A robot's push rod is fixed to the accelerator's arm by a two-part clamp, and this is the part that is drawn up to the other. The arm is 8 mm thick and 15 to 22 mm wide, and takes up to 200 N of push on its rear face. The push comes from a ball joint on the fixed half's outer end, whose centre lies 37 mm to the side of the arm's near edge. The fixed half has a bar 8 mm deep behind the arm, 17.5 mm of it between its hook and the end that faces this part. Its hook slopes over the arm at about 37° to the pushing direction. Two M4 × 40 screws come through it, 31 mm apart along the arm and 4 mm behind the arm's rear face, and stand out 15.5 mm. The clamp must not slip or rattle, and goes on with a hex key. The yearly number is 40.

One clamp has to suit several arm widths without loose packing, so the hook mirrors the fixed half's slope: 10 mm across over 13.5 mm of depth. As the screws draw the jaw in, both slopes wedge the arm back onto the bars. The bars don't take the push alone: it acts 37 mm beside the arm and turns the clamp about the arm's near edge, so on a 15 mm arm the jaw's hook has to hold 200 × 37 / 15 ≈ 490 N.

The hook's slope turns the 490 N into 660 N outward, 12 mm in front of the screws. If only the screws kept the jaw from tilting open, that would bend them, friction aside, with about 7.2 N m, or 980 MPa, and A4-80 screws yield at 600. So the jaw has an M4 thread 8 mm behind each clamp screw, in a bar 16 mm deep. An M4 × 20 set screw in each is run out against the fixed half's bar once the arm is seated, before the last tightening; together they take the bending with 900 N. They would pass behind a bar 8 mm deep, so the fixed half's designer is asked to make its bar 16 mm deep too, with the added 8 mm at the rear. Until that is done, the clamp is not fit for the 200 N.

The last tightening is to 1 N m. It pulls each clamp screw with about 1250 N, and hook and set screws ask for 780. The hook's pull across the gap still bends the clamp screws: on a 22 mm arm it is 340 N over 9 mm, which makes at most 410 MPa, or 550 with the tightening.

The jaw's own bar reaches 7.5 mm past its hook. With the halves touching, the throat fits an 8 mm arm 13 mm wide. A 22 mm arm opens a gap of about 9 mm and still leaves over 6 mm of screw in the jaw.

The jaw is 40 mm high, but its outer end only 22 mm. The cut-away corners leave the screws' ends free on narrow arms, and let the hex key reach the set screws. The outer end also has an M8 thread and a 3 mm cross hole.

The profile is milled from both ends in 6061; the cross holes follow in a jig.

The model, in OpenSCAD:

```openscad
/*
Accelerator clamp jaw.

X = 0 is the face of its outer end, and the hook lies toward -X. The arm's rear face is at Y = -1.5, the push goes toward -Y, and Z runs along the arm.
*/

$fn = 96;
eps = 0.01;

m8_pitch = 1.25;
m8_tap_drill = 6.8;
tap_runout = 2;  // pitches of drilled hole under a blind thread
drill_point = 140;
link_stud_l = 10;
stud_thread = link_stud_l + 1.5;

grip_h = 40;
grip_back = 14.5;
grip_front = -8.5;
grip_bar = 16;
grip_tip = -18;
grip_tip_t = 3;
grip_boss_h = 22;
grip_boss_chamfer = 2.5;
grip_r = 3.2;
grip_ridge_w = 3.5;
grip_ridge_h = 1;
grip_screw_y = 2.5;
grip_screw_z = 15.5;
grip_set_screw_y = grip_screw_y + 8;  // two M4 set screws bear on the fixed half's bar and keep the jaw from tilting open

boss = 15;
boss_r = 2;
slope = 17;
bar = 24.5;
throat = 17;
tip = [19, 27];
set_screw = 7.5;
screw_hole = 4;

front = grip_back - grip_bar;
ridge = grip_front - grip_ridge_h;
plan = [
    [0, grip_back],
    [-bar, grip_back],
    [-bar, front],
    [-throat, front],
    [-tip[1], grip_tip + grip_tip_t],
    [-tip[1], grip_tip],
    [-tip[0], grip_tip],
    [-slope, grip_front],
    [-grip_ridge_w - grip_ridge_h, grip_front],
    [-grip_ridge_w, ridge],
    [-grip_boss_chamfer, ridge],
    [0, ridge + grip_boss_chamfer]
];

function point_length(diameter) = diameter / 2 / tan(drill_point / 2);

// Holes open at z = 0 and run toward +Z.
module plain_hole(diameter, depth) {
    translate([0, 0, -eps])
        cylinder(d = diameter, h = depth + eps);
}

module tapped_hole(size, drill, pitch, depth) {
    floor_z = depth + tap_runout * pitch;
    rotate_extrude()
        polygon([
            [0, -eps],
            [size / 2, -eps],
            [size / 2, depth],
            [drill / 2, depth],
            [drill / 2, floor_z],
            [0, floor_z + point_length(drill)]
        ]);
}

module jaw_blank() {
    linear_extrude(height = grip_h, center = true)
        offset(r = -grip_r)
            offset(delta = grip_r)
                polygon(plan);
}

// Clears the jaw above and below the boss.
module boss_reliefs() {
    for (side = [-1, 1])
        translate([0, 0, side * (grip_boss_h + grip_h) / 2])
            rotate([90, 0, 0])
                linear_extrude(height = 2 * grip_h, center = true)
                    offset(r = boss_r)
                        square([2 * (boss - boss_r), grip_h - 2 * boss_r], center = true);
}

difference() {
    jaw_blank();
    boss_reliefs();

    // link stud
    rotate([0, -90, 0])
        tapped_hole(8, m8_tap_drill, m8_pitch, stud_thread);

    // stud's set screw
    translate([-set_screw, grip_front, 0])
        rotate([-90, 0, 0])
            plain_hole(3, -grip_front);

    // clamp screws and set screws through the bar
    for (y = [grip_screw_y, grip_set_screw_y], side = [-1, 1])
        translate([-boss, y, side * grip_screw_z])
            rotate([0, -90, 0])
                plain_hole(screw_hole, bar - boss + eps);
}
```
